- The inner end of a quadcopter's folding arm, turning between two flat plates 21 mm apart.
- Datum: the pivot axis, square to the plates; "along" means outward on the arm.
- Arm tube: 16 mm outside, 14 bore, starting 7 mm behind the pivot, with a 5 mm cross hole on it. Up to four 1.6 mm leads enter the tube's open end.
- Pivot pin: 4.8 mm, and 20.7 long, so that the screws in its ends draw the plates onto the arm's end: no play, and some drag.
- Stop post: 4.8 mm, centred 18 along and 12.15 to one side. The spread arm rests on it.
- Lock pin: 4 mm, sprung, rising 4 mm from the lower plate, 17 along and 12.5 to the other side. It must spring in when the arm is spread and slide underneath while the arm folds 45° toward it.
- A clip round the tube begins 28 along.
- Loads: 16.5 N of lift 281 along; 0.45 N m toward the fold.
- 400 a year, used outdoors in dry weather.

The knuckle turns a round tube into a block that two plates can hold. Its tube seat, lug and cross holes suit laser-sintered PA12, with no mould to pay for.

It is 21 mm high and fills the gap, so the lift's moment passes into both plates. It runs from 8 mm behind the pivot to 24 mm ahead, short of the clip. The tube is bonded over 31 mm in a 16.3 mm seat. A 1 mm lip stops its end and leaves the 14 mm bore open for the leads.

The width is 19.5 mm, which puts the flat side exactly against the stop post. On the other side a lug surrounds the lock pin's place. The pin sits 21 mm from the pivot, so 0.45 N m loads it with 21 N. Its hole is drilled to 4.2 mm in a jig, because a printed hole would be too loose or too tight. The program draws it at 3.5 mm for printing, which gives the drill 0.35 mm to cut all round; printed at 4.2 mm, it would leave the drill nothing to cut, and a loose or misplaced hole would stay so. Its mouths are printed 5 mm wide, so that a lead-in of 0.4 mm is left for the pin after drilling. The underside is closed along the pin's path, so the pin slides on it as the arm folds.

CAD program (CadQuery, mm):

```python
"""Arm knuckle. The tube lies along z; the pivot is the y axis. It fills the gap between the plates. Its -x side meets the stop post.
The lock's lug is on its other side. The pin slides on the underside, from the lug to the block, while the arm folds, and springs into the lug's hole when it is spread."""

import math

import cadquery as cq

PLATE_GAP = 21
PIVOT_HOLE = 5
GLUE = 0.3  # play of a bonded printed seat
TUBE_D, TUBE_BORE = 16, 14
ARM_TAIL = 7
KNUCKLE_W, KNUCKLE_NOSE, KNUCKLE_LIP = 19.5, 24, 1
ARM_LOCK_AT, ARM_LOCK_SIDE, ARM_LOCK_LUG, ARM_LOCK_HOLE = 17, 12.5, 8, 4.2  # a sprung pin locks a lug of the knuckle to the bottom plate: 21 N at the motor's 0.45 N m
ARM_LOCK_PILOT = 3.5  # the lock's hole as printed; it is drilled to ARM_LOCK_HOLE in a jig


def pivot_hole(d=PIVOT_HOLE, lead=0.4):
    """Through a hinge that fills the gap between two plates, along y, with a lead-in at each end."""
    r, half = d / 2, PLATE_GAP / 2
    return (
        cq.Workplane("XY")
        .polyline([(0, -half), (r + lead, -half), (r, lead - half), (r, half - lead), (r + lead, half), (0, half)])
        .close()
        .revolve(360, (0, 0, 0), (0, 1, 0))
    )


seat = (TUBE_D + GLUE) / 2

block = (
    cq.Workplane("XY", origin=(0, 0, -ARM_TAIL - KNUCKLE_LIP))
    .box(KNUCKLE_W, PLATE_GAP, ARM_TAIL + KNUCKLE_LIP + KNUCKLE_NOSE, centered=(True, True, False))
    .edges("|Z")
    .fillet(4)
)

# the lug runs from inside the block out to the lock's hole
root_x, root_z = ARM_LOCK_LUG / 2, KNUCKLE_NOSE - ARM_LOCK_LUG / 2 - 0.2
run, rise = ARM_LOCK_SIDE - root_x, ARM_LOCK_AT - root_z
lug = (
    cq.Workplane("XZ")
    .center((ARM_LOCK_SIDE + root_x) / 2, (ARM_LOCK_AT + root_z) / 2)
    .slot2D(math.hypot(run, rise) + ARM_LOCK_LUG, ARM_LOCK_LUG, math.degrees(math.atan2(rise, run)))
    .extrude(PLATE_GAP / 2, both=True)
)

tube_seat = (
    cq.Workplane("XZ")
    .polyline([(0, -KNUCKLE_NOSE), (TUBE_BORE / 2, -KNUCKLE_NOSE), (TUBE_BORE / 2, -ARM_TAIL), (seat, -ARM_TAIL), (seat, KNUCKLE_NOSE - 0.5),
               (seat + 0.5, KNUCKLE_NOSE), (0, KNUCKLE_NOSE)])
    .close()
    .revolve(360, (0, 0, 0), (0, 1, 0))
)

lock_hole = pivot_hole(ARM_LOCK_PILOT, 0.4 + (ARM_LOCK_HOLE - ARM_LOCK_PILOT) / 2)  # the drill leaves 0.4 of the lead-in

result = (
    block.union(lug)
    .cut(tube_seat)
    .cut(pivot_hole())
    .cut(lock_hole.translate((ARM_LOCK_SIDE, 0, ARM_LOCK_AT)))
)
```
